This part joins a crane's boom to the bearing on which it swings. Datum: the boom's underside on the pivot axis; depths run downward.

- Boom: I-beam with a lower flange 127 mm wide, rising 2 mm in 616 mm toward its tip. The pivot axis is plumb.
- Bearing cup: 110 mm outside, 24 mm wide, upper face at 40 mm depth. It turns with the boom.
- Fixed pin: its 60 mm end reaches up to 36 mm depth. Its 110 mm body begins at 76 mm and ends on a plate at 119 mm.
- Grease arrives through the flange, 38 mm to one side of the axis.
- A surrounding plate has a 190 mm hole.
- Load: 49 kN level and 17 kN vertical, through the cup.
- Dusty workshop; grease must stay in.
- 200 a year.

The cup must run plumb under a sloping boom, and welding would distort a finished seat. I turn the housing from S355, which welds well to the beam, and leave 1 mm of stock a side in the seat. The seat is bored to 109.96 mm on the welded boom, tilted by the boom's slope. This gives the turning cup a press fit.

The outside is 145 mm, so 17.5 mm of wall backs the cup and the 190 mm hole leaves room for the weld. Above the cup, a chamber 98 mm wide and 12 mm high clears the pin's end and holds grease. The 6 mm ledge round it seats the cup. A 5 mm hole feeds the chamber from the flange.

The housing is 88 mm deep, so its 112 mm skirt overlaps the pin's 110 mm body. The 1 mm gap fills with grease and keeps dust out. A cone at the mouth leads the skirt over the pin as the boom is lowered.

The model, in OpenSCAD:

```openscad
// Bearing housing.

$fn = 360;

REAR_DROP = 2;
TAPER_D = 110;
BORE_FIT = 0.04;
HOUSING_D = 145;
HOUSING_H = 88;
CUP_DEPTH = 40;
GREASE_ROOM_D = 98;
GREASE_ROOM_H = 12;
SKIRT_D = 112;
SKIRT_H = 18;
SEAT_STOCK = 1;  // the stock is bored out of the cup's seat after welding
CHAMFER = 1;  // seats begin with a cone CHAMFER deep and LEAD_IN long
LEAD_IN = 3;
NIPPLE_Y = 38;
GREASE_D = 5;
HEAD_L = 636;
CROSS_T = 20;
BOOM_SLOPE = atan(REAR_DROP / (HEAD_L - CROSS_T));
eps = 0.01;

rough = TAPER_D / 2 - SEAT_STOCK;
skirt = SKIRT_D / 2;
room = GREASE_ROOM_D / 2;
roof = GREASE_ROOM_H - CUP_DEPTH;
shoulder = -CUP_DEPTH - SEAT_STOCK;
mouth = SKIRT_H - HOUSING_H;

module blank() {
    rotate_extrude()
        polygon([
            [skirt + CHAMFER, -HOUSING_H],
            [HOUSING_D / 2 - CHAMFER, -HOUSING_H],
            [HOUSING_D / 2, CHAMFER - HOUSING_H],
            [HOUSING_D / 2, 0],
            [0, 0],
            [0, roof],
            [room, roof],
            [room, shoulder],
            [rough, shoulder],
            [rough, mouth + 2 * LEAD_IN],
            [skirt, mouth],
            [skirt, LEAD_IN - HOUSING_H]
        ]);
}

difference() {
    blank();

    // the cup's seat is plumb under the rising boom
    rotate([0, BOOM_SLOPE, 0])
        translate([0, 0, -CUP_DEPTH - HOUSING_H])
            cylinder(h = HOUSING_H, d = TAPER_D - BORE_FIT);

    translate([0, NIPPLE_Y, roof - eps])
        cylinder(h = -roof + 2 * eps, d = GREASE_D);
}
```
